A telescopic football rod needs a soft stop at its inner end. The rod is a tube, 16 mm outside, that slides over a fixed steel guide rod of 10 mm. When a player slams it in, the plastic bush that caps the tube's end comes to rest 39 mm from the wall.

In those 39 mm, all threaded on the guide rod, are a 2.5 mm washer at the wall, a coil spring 15 mm in outside diameter, and your part between the spring and the tube. The spring can be wound to suit whatever length you leave, but it needs at least 20 mm. The part must pass the blow from the tube to the spring without metal meeting metal, and follow the spring back as the tube leaves.

The moving rod with its figures weighs about 1 kg. There is plenty of room round it. Dry rooms; eight per table, 16,000 a year.

The spring is much the softer of the two, so it takes the first of the blow, and natural rubber takes the rest once the coils have closed. At this number it is pressed in a mould round a core pin.

The bore is 10.6 mm, 0.6 more than the guide rod, so the bumper slides freely and the spring can push it back. A tight bore would leave it stuck wherever the tube had driven it.

It is 13.5 mm long, which leaves 23 mm for the spring. Its body is 22 mm across, so the tube's whole end lands on rubber, and so does the spring's. Two ribs, 28 mm across and 5 mm wide, stand at the two ends. They are only 3 mm high with 2 mm edge radii, so the rubber stretches out of the mould without side pieces. Both ends are alike, and it can't be fitted the wrong way round.

CAD program (CadQuery, mm):

```python
"""End bumper."""

import cadquery as cq

GUIDE_D = 10
LOOSE_BORE = GUIDE_D + 0.6
BUMPER_D = 28
RIB_PITCH = 8.5
RIB_W = 5
ON_FACE = (True, True, False)


def make_bumper(ribs, bore):
    return (
        cq.Workplane("XY")
        .cylinder((ribs - 1) * RIB_PITCH + RIB_W, BUMPER_D / 2 - 3, centered=ON_FACE)
        .pushPoints([(0, 0, k * RIB_PITCH) for k in range(ribs)])
        .cylinder(RIB_W, BUMPER_D / 2, centered=ON_FACE)
        .edges("%CIRCLE")
        .filter(lambda e: e.radius() > BUMPER_D / 2 - 1)
        .fillet(2)
        .faces(">Z")
        .workplane(origin=(0, 0, 0))
        .hole(bore)
    )


result = make_bumper(2, LOOSE_BORE)
```
